Please design the lower half of a toy robot's servo case. Datum: output axis, z=0 at the joint with the upper half, output upward. That half spans x -33.9 to 13.9 and y ±19.9. Four 2.2 mm screws come through it at (9.8, ±10.1) and (-22.6, ±10.1), down to z=-5.

Inside hang a 12 mm motor at x=-20, ending at z=-15, and a board with its underside at -11.4, pegged from above at (3, ±9.5). Two sockets, 7.9 wide and 4.8 high, hang under it at x=-8, with mouths at y=±14.3.

Kit plates, 16 x 16 x 2 on 10 mm pillars 2 high with a click notch 0.24 mm deep in either flank, slide in centred on z=0: at the tail, x=-34, from +y; at y=±20, x=6 from the nose and x=-26 from the tail.

Snap pins enter the underside at x=-30, y=0 and ±8, through 3.2 mm. An idler, bore 7.4, turns on the output axis from z=-18 to -22 under 16 N. Indoors; 350,000 yearly.

The plates lie centred on the joint, so each T-slot can be split there. Half of each slot then draws straight out with the mould. At 350,000 a year that means injection moulding, in ABS, with walls of 1.2 mm.

Two posts rise to the board's underside below its pegs and clamp it when the case closes. A stub ends 0.05 mm short of the motor, and a ramped rib on each side cradles the can. The socket windows are open toward the joint, so the cover passes over sockets that are already soldered. Corner posts take the screws in 1.8 mm pilot holes.

The idler turns on a post 7.2 mm across and 3.3 long. It is bored to 4.9 to keep its wall at 1.15 mm, near that of the case. With 16 N at its end the root sees 16 x 3.3 / 29 mm³, about 2 MPa. Slits behind the slots' bumps let these spring aside as a plate passes. These slits, the pin holes in the sides and the room behind the tail's pin holes lie across the mould's pull, so the mould needs a slide at the tail and one on either side.

CAD program (CadQuery, mm):

```python
"""Servo cover."""

from math import cos, radians, sin, sqrt, tan
import cadquery as cq

PITCH = 8
HALF = PITCH / 2
SHY = 0.1  # every face stands this far back from its grid plane
BORE, COUNTERBORE, SEAT = 4.9, 6.5, 0.8  # pin hole; SEAT is the counterbore's depth
THIN = HALF - SEAT  # a wall that a snap pin's end catches behind
DRAFT = 0.6
SHALLOW = 2.5
SLOPE = tan(radians(DRAFT))
PLATE = 16
PLATE_T = 2
PILLAR = 10
PILLAR_H = 2
SLIDE_PLAY = 0.05
BUMP = 0.22
LEAF, LEAF_SLIT, LEAF_END = 1.1, 1, 8  # each bump stands in the middle of a leaf that a slit frees, and strains it by under 1.2%
CANTILEVER = 2
NARROW, WIDE = PILLAR / 2 + SLIDE_PLAY, PLATE / 2 + SLIDE_PLAY
SERVO_NOSE, SERVO_TAIL, SERVO_SIDE, SERVO_FACE = 14, 34, 14, 18
RAIL, RAIL_HALF = 20, 11.2
SERVO_WALL = 1.2
ROOM_TAIL, ROOM_SIDE, ROOM_TOP = 25.6, SERVO_SIDE - SHY - SERVO_WALL, SERVO_FACE - SHY - SERVO_WALL
NOSE_SEAT, TAIL_SEAT = SERVO_NOSE - PLATE / 2, PLATE / 2 - SERVO_TAIL
TAIL_HOLES = HALF - SERVO_TAIL
RAIL_HOLES = [(x, z) for x in (-14, -6) for z in (7.2,)]
CASE_SCREWS = [(x, y) for x in (9.8, -22.6) for y in (10.1, -10.1)]
SCREW_PILOT = 1.7
STAGES = [(0.3, 12, 0.3), (0.3, 12, 0.3), (0.4, 9, 0.5), (0.5, 10, 0.4)]  # from the motor on: module, and the pinion's teeth and shift
STAGE = 4
FINE_CENTRES, COARSE_CENTRES = (module * count * (1 + STAGE) / 2 for module, count, _ in (STAGES[0], STAGES[-1]))
PIN_TURN = radians(198)  # the gear pins stand to one side, so that the motor's pinion lies clear of the second wheel
PIN_A = (COARSE_CENTRES * cos(PIN_TURN), COARSE_CENTRES * sin(PIN_TURN))
MOTOR_AT = (PIN_A[0] - sqrt(FINE_CENTRES**2 - PIN_A[1] ** 2), 0)
MOTOR_D = 12
MOTOR_L = 15
SERVO_BOARD_Z = -10.4
SERVO_BOARD_T = 1.0
BOARD_POSTS = [(3, 9.5), (3, -9.5)]
IDLER_POST, IDLER_L = 7.4, 3.4
SERVO_SOCKET_X = -8
SERVO_SOCKET_Y = 14.3
SOCKET_W = 7.9
SOCKET_H = 4.8


def at(origin, z=(0, 0, 1), x=(1, 0, 0)):
    """The place whose z axis and x axis point these ways."""
    return cq.Location(cq.Plane(origin, x, z))


def level(z):
    return cq.Workplane("XY", origin=(0, 0, z))


def across_x(x):
    """A plane drawn in y and z; it faces +x."""
    return cq.Workplane("YZ", origin=(x, 0, 0))


def outline(plane, corners):
    return plane.polyline(corners).close()


def rect(plane, u0, u1, v0, v1):
    return plane.moveTo((u0 + u1) / 2, (v0 + v1) / 2).rect(abs(u1 - u0), abs(v1 - v0))


def pull(sketch, depth):
    """Extrudes a sketch to either side of its plane, with draft where the wall is deep."""
    return sketch.extrude(depth, taper=DRAFT if abs(depth) > SHALLOW else 0)


def turned(profile):
    """A body of revolution about z, from (radius, z) corners."""
    return cq.Workplane("XZ").polyline(profile).close().revolve(360, (0, 0, 0), (0, 1, 0))


def socket_hole(depth, bore=BORE):
    """A pin hole that goes down from z = 0, counterbored at its mouth only."""
    r = COUNTERBORE / 2
    return turned([(0, 0.3), (r, 0.3), (r - 0.04, -SEAT), (bore / 2 + SLOPE * depth, -SEAT), (bore / 2, -depth), (0, -depth)])


def slot_neck(mouth):
    """The narrow part of a T-slot, with a lead-in and two bumps."""
    tip, foot = PILLAR / 2 - BUMP, BUMP + 2 * SLIDE_PLAY  # flanks at 45 degrees
    side = [(NARROW, -WIDE), (NARROW, -foot), (tip, -SLIDE_PLAY), (tip, SLIDE_PLAY), (NARROW, foot), (NARROW + SLOPE * mouth, mouth - 1.6), (NARROW + 0.6, mouth)]
    plan = cq.Sketch().polygon(side + [(-x, y) for x, y in side[::-1]] + side[:1]).vertices("<Y").fillet(2)
    return level(-0.5).placeSketch(plan).extrude(PILLAR_H + 0.7)


def slide_slot(mouth):
    """The female half, cut from z = 0 inward and open toward +y. Its core leaves to both sides."""
    low, high = PILLAR_H - SLIDE_PLAY, PILLAR_H + PLATE_T + SLIDE_PLAY
    more = SLOPE * WIDE
    half = pull(rect(across_x(0), -WIDE - more, mouth + more, low - more, high + more), WIDE)
    return half.union(half.mirror("YZ")).union(slot_neck(mouth))


def leaf_slits(end=LEAF_END, leaf=LEAF, z0=-0.5, z1=PILLAR_H + 0.2):
    """The slit behind each bump of a T-slot."""
    x = NARROW + leaf + LEAF_SLIT / 2
    y = (end - LEAF_END) / 2
    return level(z0).pushPoints([(x, y), (-x, y)]).slot2D(end + LEAF_END, LEAF_SLIT, 90).extrude(z1 - z0)


def servo_slots():
    """The T-slot in the tail and the two on either side: place, length, and the leaves' end and thickness.
    The tail's slot opens through one of the others, whose leaves so are cantilevers."""
    slots = [(at((-SERVO_TAIL, 0, 0), (1, 0, 0), (0, 0, -1)), RAIL + 0.5, (LEAF_END, LEAF))]
    for seat_x, way in ((NOSE_SEAT, -1), (TAIL_SEAT, 1)):
        for s in (1, -1):
            leaves = (PILLAR / 2, CANTILEVER) if s == way == 1 else (LEAF_END - 1.2, LEAF)
            slots.append((at((seat_x, s * RAIL, 0), (0, -s, 0), (0, 0, way * s)), PLATE / 2 + 0.5, leaves))
    return slots


def lip_room():
    """Open at the tail, under the three pin holes."""
    return pull(rect(across_x(-SERVO_TAIL), -12.3, 12.3, 9.4, SERVO_FACE - THIN + 0.1), 7.1)


def servo_shell():
    """What cap and cover share: half of the case, with half of each T-slot, from the joint face up."""
    nose, tail, side, face = SERVO_NOSE - SHY, SHY - SERVO_TAIL, SERVO_SIDE - SHY, SERVO_FACE - SHY
    shell = pull(outline(level(0), [(tail, -side), (nose - 2.5, -side), (nose, 2.5 - side), (nose, side - 2.5), (nose - 2.5, side), (tail, side)]), face)
    shell = shell.faces(">Z").edges().chamfer(0.4)
    shell = shell.union(pull(rect(level(0), tail, nose, SHY - RAIL, RAIL - SHY), RAIL_HALF))
    shell = shell.cut(pull(outline(level(0), [(-ROOM_TAIL, -ROOM_SIDE), (ROOM_SIDE - 2, -ROOM_SIDE), (ROOM_SIDE, 2 - ROOM_SIDE), (ROOM_SIDE, ROOM_SIDE - 2), (ROOM_SIDE - 2, ROOM_SIDE), (-ROOM_TAIL, ROOM_SIDE)]), ROOM_TOP))
    for place, mouth, leaves in servo_slots():
        slot = slide_slot(mouth).union(leaf_slits(*leaves))
        shell = shell.cut(slot.val().moved(place))
    for s in (1, -1):
        for x, z in RAIL_HOLES:
            shell = shell.cut(socket_hole(4.3).val().moved(at((x, s * RAIL, z), (0, s, 0))))
        shell = shell.cut(pull(rect(level(0), TAIL_SEAT + 9.5, NOSE_SEAT - 9.5, s * PITCH, s * (RAIL - 1.4)), 3.4))
        shell = shell.cut(pull(rect(level(0), 1.3 - SERVO_TAIL, -ROOM_TAIL - 1.1, s * 9.4, s * 14.7), 8.2))
    shell = shell.cut(pull(rect(level(0), -19, 6.2, -SERVO_SIDE - 0.6, SERVO_SIDE + 0.6), RAIL_HALF - SERVO_WALL))
    shell = shell.cut(pull(rect(level(0), 5.4 - SERVO_TAIL, -20, -7.4, 7.4), 8.3))
    shell = shell.cut(lip_room())
    shell = shell.cut(pull(rect(level(SERVO_FACE), -24, -17, -7.5, 7.5), -2 * SHY - 0.05).edges("|Z").fillet(0.5))  # label field
    for y in (-PITCH, 0, PITCH):
        shell = shell.cut(socket_hole(THIN + 0.2).translate((TAIL_HOLES, y, SERVO_FACE)))
    return shell


def corner_posts(z, reach):
    """Four posts that fill the corners of the servo's room round the screws."""
    posts = level(z)
    for x, y in CASE_SCREWS:
        dx, dy = (1 if x > 0 else -1), (1 if y > 0 else -1)
        outer = [(3.3, 0.8), (1, 3.1)] if x > 0 else [(3.3, 3.1)]
        corners = [(-reach, -0.4 * reach), (-0.4 * reach, -reach), (3.3, -reach), *outer, (-reach, 3.1)]
        posts = outline(posts, [(x + dx * u, y + dy * v) for u, v in corners][:: dx * dy])
    return posts


def plug_window(s):
    """Open toward the joint, so that the cover goes on over the sockets."""
    top, half = SERVO_WALL + 0.1 - RAIL_HALF, SOCKET_W / 2 + 0.2
    window = rect(level(top), SERVO_SOCKET_X - half, SERVO_SOCKET_X + half, s * (ROOM_SIDE - 0.6), s * (SERVO_SOCKET_Y + 0.15))
    return pull(window, -(top - SERVO_BOARD_Z + SERVO_BOARD_T + SOCKET_H + 0.1))


floor, under, frame = -ROOM_TOP - 0.1, SERVO_BOARD_Z - SERVO_BOARD_T, SOCKET_W / 2 + 1.4
cover = servo_shell().mirror("XY")
cover = cover.union(pull(corner_posts(floor, 2.4), -floor))
cover = cover.union(pull(level(floor).moveTo(*MOTOR_AT).circle(4 / 2), -floor - MOTOR_L - 0.05))
for s in (1, -1):
    r = MOTOR_D / 2 + 0.05  # a ramped rib on each side cradles the motor's end
    rib = outline(across_x(MOTOR_AT[0] - 0.8), [(s * y, floor + z) for y, z in [(r, 0), (r, 3), (r + 0.8, 4), (r + 3.6, 4), (r + 3.6, 0)]])
    cover = cover.union(rib.extrude(1.2))
    cover = cover.union(pull(rect(level(0.1 - RAIL_HALF), SERVO_SOCKET_X - frame, SERVO_SOCKET_X + frame, s * ROOM_SIDE, s * SERVO_SOCKET_Y), -(SERVO_FACE - RAIL_HALF - 0.4)))
    cover = cover.cut(plug_window(s))
for x, y in BOARD_POSTS:
    s = y / abs(y)
    cover = cover.union(pull(rect(level(floor), x - 0.7, x + 0.7, y - 1.7 * s, s * (ROOM_SIDE + 0.1)), under - floor))
cover = cover.cut(pull(level(0).pushPoints(CASE_SCREWS).circle((SCREW_PILOT + 0.1) / 2), 1 - ROOM_TOP))
cover = cover.union(pull(level(SHY - SERVO_FACE).circle((IDLER_POST - 0.2) / 2), SHY - IDLER_L))
cover = cover.cut(pull(level(2 * SHY - SERVO_FACE - IDLER_L).circle(BORE / 2), IDLER_L - SHY))

result = cover
```
